Two leads, 4 and 2 mm thick, pass through the middle of the robot's wrist joint. Around them spins the reducer's input shaft, at up to 6,400 rpm, with an 18 mm bore. Something has to keep the leads off it.

It is to be held in the wrist casting, which swings with the joint: there is a Ø16 seat, 8 mm deep, ending at a shoulder round a 13 mm hole. A rubber bush for a 13 mm bore, 6 mm thick and with a 10.5 mm hole for the leads, is pushed in through that hole until it lies 1 mm short of the seat's mouth, inside whatever the seat holds. From the seat's mouth the spinning shaft and its pulley extend 42 mm, all with the same bore. Nothing can support the far end. Just beyond it the leads bend square to the axis, toward a clamp on the forearm. Together the leads fill a circle reaching 5.1 mm from the axis. The joint swings ±120°. There is grease about, but no load except the leads' own rubbing. 25 a year.

A plain tube, fixed to the wrist, shields the leads: they touch only a wall that swings with the wrist and never spins.

The bore is 13 mm, level with the hole behind the seat, so there is no step to chafe on, and the bush can be pushed in from behind. It leaves 1.4 mm beside the leads, and the bush 0.1 mm. The outside is 16.06 mm, a 0.06 mm press fit in the seat. In the 18 mm shaft that leaves 0.97 mm all round, which matters because the tube is held at one end only.

It is 51 mm long: 8 mm in the seat and 43 outside, so it ends 1 mm beyond the pulley and no spinning edge is left bare.

Aluminium 6061-T6 keeps the overhanging end light. Turning it from drawn tube leaves little to cut. A 0.4 mm chamfer on the pressed end leads it into the seat.

The bore's edge at the free end is rounded to a 1 mm radius, because there the leads bend into the tube and rub as it swings. A sharp edge can cut their insulation. The wall is 1.53 mm thick, so 0.53 mm of the end stays flat.

CAD program (CadQuery, mm):

```python
"""J5 guide tube."""

import cadquery as cq

GUIDE_TUBES = dict(J1=(45, 39, 118), J4=(27, 23, 80), J5=(16, 13, 51))  # outside, inside, length


def guide_tube(axis):
    """Keeps the harness off the spinning input shaft; the end on z = 0 is pressed into the driven link.
    At the other end the bore's edge is rounded, as the leads bend over it."""
    outside, inside, length = GUIDE_TUBES[axis]
    r = outside / 2 + 0.03
    return (
        cq.Workplane("XY")
        .circle(r)
        .circle(inside / 2)
        .extrude(length)
        .faces("<Z")
        .edges(cq.selectors.RadiusNthSelector(-1))
        .chamfer(0.4)
        .faces(">Z")
        .edges(cq.selectors.RadiusNthSelector(0))
        .fillet(1)
    )


result = guide_tube("J5")
```
